- Lets X-rays reach one line sensor in a camera, and holds the lead that shields the electronics beside it.
- It closes a camera case of 65 x 715 mm. Datum: the case's centre; y along it.
- The sensor line is 627.2 mm long and centred at (0, -30.8) mm. It lies 6.4 mm below the plate's underside.
- The case has M3 threads at x ±28.75 mm, y 0, ±170 and ±340 mm.
- Two lead strips, 23 x 628 x 3 mm, are glued below, one on each side of the sensor line, 3 mm apart. A third piece, 49 x 62 x 3 mm, is glued below at (0, 314.2) mm. The case's inside is 50 mm wide.
- The tube is 2 m away, so the rays are nearly parallel.
- No load; indoors. 10 a year.

The opening has to show the whole line and little else. I cut a slot 3 mm wide, level with the gap between the lead strips. Its full width runs for 627.2 mm, the length of the sensor line, and the rounded ends lie beyond that.

The screw holes are 3.4 mm, so the plate can sit 0.2 mm off centre. The slot leaves 1.5 mm on each side of the line, so this doesn't shade it.

The plate is 2 mm brass, the size of the case. It keeps the soft lead flat over 628 mm and absorbs a little radiation itself. Ten screws hold it down along both edges.

Laser cutting makes the long slot without clamping forces, which would spread two strips joined only at their ends.

The model, in CadQuery:

```python
"""Slit plate."""

import cadquery as cq

CLEAR = {3: 3.4, 4: 4.5, 5: 5.5, 6: 6.6, 8: 9}  # ISO 273
SHEET = 2
CASE_W = 65
CASE_L = 715
ROOM_W = 50
TILE = 156.8
TILES = 4
TILE_FIRST = -266
TILE_Y = [TILE_FIRST + k * TILE for k in range(TILES)]
LINE_Y, LINE_L = sum(TILE_Y) / TILES, TILES * TILE
CASE_SCREWS = [(s * (CASE_W + ROOM_W) / 4, y) for s in (-1, 1) for y in range(-340, 341, 170)]
SLIT_W = 3

result = (
    cq.Workplane("XY")
    .rect(CASE_W, CASE_L)
    .extrude(SHEET)
    .faces(">Z")
    .workplane(origin=(0, 0, 0))
    .pushPoints([(0, LINE_Y)])
    .slot2D(LINE_L + SLIT_W, SLIT_W, 90)
    .cutThruAll()
    .faces(">Z")
    .workplane(origin=(0, 0, 0))
    .pushPoints(CASE_SCREWS)
    .hole(CLEAR[3])
)
```
